This pinion drives the stirring blades of a rice hopper. It stands in a wet pocket of a tray, while its motor is on the dry side. Measure from its outer tooth face, x = 0, toward the motor.

- It meshes with an acetal wheel of module 2, 40 teeth, 10 mm wide from x 0 to 10, at 64 mm centres.
- The pocket runs from x −6.5 to 16.7. In its wall, from x 16.7 to 20.7, sits a lip seal for a 20 mm shaft.
- A driven 7.98 mm shaft comes from the dry side and ends at x 5, with a flat 3 mm off its axis from x 5 to 20.
- The motor's bracket begins at x 23.

Torque reaches 3.3 N m at 60 rpm. No water may creep along the shaft. Vinegar and daily rinsing; 500 a year.

Centres of 64 mm with a 40-tooth wheel call for 24 teeth. At 3.3 N m the tangential tooth force is 137 N, and the root stress about 20 MPa on a 10 mm face. Strength is no issue, so I choose 303 stainless for the vinegar and passivate it.

The hub is 20 mm across and serves as the seal's running surface. It ends at x 21.7, 1 mm past the seal and clear of the bracket. Seal track and bore are turned in one chucking, so they run true to each other. The hub is smaller than the tooth roots, which lets the hob run out.

The 8 mm bore is blind and leaves 3.6 mm of solid metal at the wet end, so water has no way along the shaft. An M4 set screw at x 12.4 bears on the flat. It lies on the wet side of the seal and therefore goes in with sealant.

CAD program (CadQuery, mm):

```python
"""Hopper pinion."""

from math import acos, cos, degrees, pi, radians, sin, tan
import cadquery as cq

FACE = 10
DRIVE_MODULE = 2
PINION_TEETH = 24
BLADE_TEETH = 40
BACKLASH = 0.08  # of the module


def polar(r, angle, about=(0, 0)):
    return about[0] + r * cos(radians(angle)), about[1] + r * sin(radians(angle))


BLADE_Z = 446
BLADE_Y = (115, 115 + DRIVE_MODULE * BLADE_TEETH)
HOPPER_MOTOR = (BLADE_Y[1] + DRIVE_MODULE * (BLADE_TEETH + PINION_TEETH) / 2, BLADE_Z)  # y, z
BLADE_GEAR_X = -106
PINION_POCKET = (-122.5, -99.3, HOPPER_MOTOR[0] + 29, BLADE_Z - 30)  # in the tray's well: its sides, rear and floor
HOPPER_HUB = 20
HOPPER_SEAL = (28, 4)
HOPPER_SEAL_X = PINION_POCKET[1]


def turn(profile):
    """Revolves a list of (radius, z) about the z axis."""
    return cq.Workplane("XZ").polyline(profile).close().revolve(360, (0, 0), (0, 1))


def tooth_flank(module, teeth, backlash):
    """(radius, half angle) from root to tip of an involute tooth."""
    pitch, angle = module * teeth / 2, radians(20)
    base, root, tip = pitch * cos(angle), pitch - 1.25 * module, pitch + module
    start = max(base, root)

    def half(r):
        roll = acos(min(base / r, 1))
        return degrees((pi * module / 2 - backlash) / (2 * pitch) + tan(angle) - angle - tan(roll) + roll)

    return [(r, half(r)) for r in (root, start, (start + tip) / 2, tip)]


def gear_teeth(module, teeth, z0=0, z1=FACE):
    """Involute spur teeth, the first of them on +x."""
    flank, step = tooth_flank(module, teeth, BACKLASH * module), 360 / teeth
    gear = cq.Workplane("XY", origin=(0, 0, z0)).moveTo(*polar(flank[0][0], -flank[0][1]))
    for k in range(teeth):
        left, right = ([polar(r, k * step + s * a) for r, a in flank] for s in (-1, 1))
        if flank[1][0] - flank[0][0] > 1e-6:
            gear = gear.lineTo(*left[1])
        gear = (
            gear.threePointArc(left[2], left[3])
            .threePointArc(polar(flank[3][0], k * step), right[3])
            .threePointArc(right[2], right[1])
        )
        if flank[1][0] - flank[0][0] > 1e-6:
            gear = gear.lineTo(*right[0])
        gear = gear.threePointArc(polar(flank[0][0], (k + 0.5) * step), polar(flank[0][0], (k + 1) * step - flank[0][1]))
    return gear.close().extrude(z1 - z0)


HOPPER_PINION_L, HOPPER_SOCKET, HOPPER_SCREW_Z = HOPPER_SEAL_X + HOPPER_SEAL[1] + 1 - BLADE_GEAR_X + FACE, 17.5, FACE + 2.4


def make_hopper_pinion():
    """Stainless, as it stands in the tray. Its hub runs in the seal, and its bore is blind; the set screw goes in with sealant.
    z here is the brief's x: 0 at the outer tooth face, and rising toward the motor. In the x of the constants above, that face lies at -116."""
    r, long = HOPPER_HUB / 2, HOPPER_PINION_L
    hub = turn([(0, FACE), (r, FACE), (r, long - 1), (r - 0.5, long), (0, long)])
    bore = turn([(0, long), (4.3, long), (4, long - 0.3), (4, long - HOPPER_SOCKET), (3.9, long - HOPPER_SOCKET), (3.9, long - HOPPER_SOCKET - 0.6), (0, long - HOPPER_SOCKET - 0.6)])
    screw = cq.Workplane("YZ").center(0, HOPPER_SCREW_Z).circle(4 / 2).extrude(r)
    return gear_teeth(DRIVE_MODULE, PINION_TEETH).union(hub).cut(bore).cut(screw)


result = make_hopper_pinion()
```
